- Bottom of a control cabinet that stands on a shelf in a dusty welding shop.
- Datums: the cabinet's back and its middle line. Positions are (forward, sideways) in mm.
- The shell, back and sides in 1.5 mm sheet with 3 mm outside corners, stands on this piece and is welded to it: 322 deep, 410 wide.
- The doorway's side edges turn 20 mm inward, then 15 mm forward to a door gasket. The bottom edge must continue that line.
- Shelf: two 40 mm bars across, centred 40 and 270 forward, with M6 threads at (40, -35), (40, 125), (270, -35), (270, 125). An earth bolt, M6, goes in at (270, 5).
- Three M20 cable glands must pass through between the bars and between shelf arms at -65 and 155 sideways.
- Load: a 25 kg cabinet in all.
- 150 a year.

The bottom has to be a flat sheet and a quarter of a door frame at once. One piece of 1.5 mm DC01, laser cut and folded, does both and welds readily to a shell of the same thickness. At 150 a year no press tool would pay.

The sheet covers the full 322 × 410 mm, with its corners rounded to the shell's 3 mm, so the shell stands on it and the seam is easy to reach. At the front a lip 369 mm wide is folded up 20 mm and then 15 mm forward, which carries the gasket's line along the bottom and stiffens the edge. Small reliefs beside the lip free the fold and are closed by the corner welds.

Five 6.6 mm holes take the four fixing bolts and the earth bolt. Three 20.2 mm gland holes sit in a row, 95 mm to one side, at 105, 155 and 205 mm forward. That is clear of both bars and arms, and 50 mm apart leaves room for a spanner.

CAD program (CadQuery, mm):

```python
"""Cabinet floor."""

import cadquery as cq

FOOT_T = 12
BEAM_H = 150
BEAM_TOP = FOOT_T + BEAM_H
RAIL_T = 12
RAIL_TOP = BEAM_TOP + RAIL_T
TIE_X = (950, 1180)
TIE_SCREWS, TIE_EARTH = (-80, 80), -40  # M6 for the cabinet and for the frame's earth
CABINET_AT = (910, -45, RAIL_TOP)
CABINET_D = 322
CABINET_W = 410
SHEET, BEND_R = 1.5, 1.5
LIP, GUTTER, RELIEF = 20, 15, 2  # the doorway is folded inward, then forward against the gasket
GLANDS = [(x, 95) for x in (155, 205, 105)]
GLAND_HOLE = 20.2
FLOOR_SCREWS = [(x - CABINET_AT[0], y - CABINET_AT[1]) for x in TIE_X for y in TIE_SCREWS]
FRAME_EARTH = (TIE_X[1] - CABINET_AT[0], TIE_EARTH - CABINET_AT[1])  # a bolt through the floor into the bare thread of a tie

CORNER = BEND_R + SHEET  # outside radius of every fold
LIP_W = CABINET_W - 2 * LIP - 1
RELIEF_DEEP = CORNER + SHEET

sheet = (
    cq.Workplane("XY")
    .box(CABINET_D, CABINET_W, SHEET, centered=(False, True, False))
    .edges("|Z")
    .fillet(CORNER)
    .cut(
        cq.Workplane("XY")
        .center(CABINET_D, 0)
        .rect(2 * RELIEF_DEEP, LIP_W + 2 * RELIEF)
        .extrude(SHEET)
    )
    .faces(">Z")
    .workplane(origin=(0, 0, 0))
    .pushPoints([*FLOOR_SCREWS, FRAME_EARTH])
    .hole(6.6)
    .pushPoints(GLANDS)
    .hole(GLAND_HOLE)
)

lip = (
    cq.Workplane("XZ")
    .moveTo(CABINET_D - RELIEF_DEEP, 0)
    .hLineTo(CABINET_D - CORNER)
    .tangentArcPoint((CORNER, CORNER))
    .vLineTo(LIP - SHEET - BEND_R)
    .tangentArcPoint((BEND_R, BEND_R))
    .hLineTo(CABINET_D + GUTTER)
    .vLineTo(LIP)
    .hLineTo(CABINET_D + BEND_R)
    .tangentArcPoint((-CORNER, -CORNER))
    .vLineTo(CORNER)
    .tangentArcPoint((-BEND_R, -BEND_R))
    .hLineTo(CABINET_D - RELIEF_DEEP)
    .close()
    .extrude(LIP_W / 2, both=True)
)

result = sheet.union(lip)
```
